A cleaner slides a round dirt tank onto a steel deck from astern, without seeing its far side. Two guides, one on each side, must steer it and stop it in the right place. That makes 24 a year.

Datum is the axis of the tank when home, at deck level. The tank's foot is a disc 336 mm across and 3 mm thick; the wall above is 330 mm across. On its way in, the foot rides over pegs 6 mm high. A gasket comes down from above and tolerates 2 mm of offset. The deck is 470 mm wide and ends 200 mm astern of the datum.

The full tank weighs about 22 kg and may be shoved home with 200 N. Dust and knocks are normal.

The tank needs a funnel that ends in a cradle, and one strip of sheet can be both. It is laser-cut from 3 mm S235, 24 mm wide, and stands on edge, welded to the deck along its outside only: a bead inside would foul the foot.

The front part is rolled to an inside radius of 169 mm over 50°. It wraps the foot with 1 mm of play, within the gasket's 2 mm, and a pair of these arcs stops the tank going forward. A straight of 20 mm follows, then the strip bends outward by 8° for 150 mm. At the mouth the pair stands about 380 mm apart, so the cleaner can miss by 22 mm to either side.

At 24 mm high the strip still holds the foot when this rides over the pegs, where its top is 9 mm above the deck. The guide is coated together with the frame.

The part in OpenSCAD (millimetres):

```openscad
// Tank guide. Two of them funnel the tank in from astern, and stop it under the gasket.
//
// Drawn for the +y side, with astern toward +x; turned over about x it serves the other side.
// The origin is on the axis of the tank when home, at the strip's mid-height, 12 above the deck.

$fn = 360;

TANK_D = 330;
TANK_FOOT_D = TANK_D + 6;
TANK_GUIDE = [3, 24];  // thickness, width

TANK_GUIDE_R = TANK_FOOT_D / 2 + 1;
TANK_GUIDE_WRAP = 50;

function along(heading) = [cos(heading), sin(heading)];
function left(heading) = [-sin(heading), cos(heading)];

// The centre line of a bent strip, as [point, heading] pairs.
// A step is a straight length, or [angle, inner radius] with left turns positive.
function bent(start, heading, steps, thickness, i = 0) =
    i == len(steps) ? [[start, heading]] :
    let (step = steps[i])
    is_list(step) ?
        let (
            angle = step[0],
            r = sign(angle) * (step[1] + thickness / 2),
            centre = start + r * left(heading),
            n = ceil(abs(angle) * $fn / 360),
            end = heading + angle
        )
        concat(
            [for (k = [0 : n - 1])
                let (a = heading + angle * k / n) [centre - r * left(a), a]],
            bent(centre - r * left(end), end, steps, thickness, i + 1)
        ) :
        concat(
            [[start, heading]],
            bent(start + step * along(heading), heading, steps, thickness, i + 1)
        );

module bent_strip(start, heading, steps, thickness, width) {
    line = bent(start, heading, steps, thickness);
    linear_extrude(width, center = true)
        polygon(concat(
            [for (p = line) p[0] - thickness / 2 * left(p[1])],
            [for (i = [len(line) - 1 : -1 : 0])
                line[i][0] + thickness / 2 * left(line[i][1])]
        ));
}

bent_strip(
    start = -12 * along(TANK_GUIDE_WRAP)
        + (TANK_GUIDE_R + TANK_GUIDE[0] / 2) * left(TANK_GUIDE_WRAP),
    heading = TANK_GUIDE_WRAP,
    steps = [12, [-TANK_GUIDE_WRAP, TANK_GUIDE_R], 20, [8, 3], 150],
    thickness = TANK_GUIDE[0],
    width = TANK_GUIDE[1]
);
```
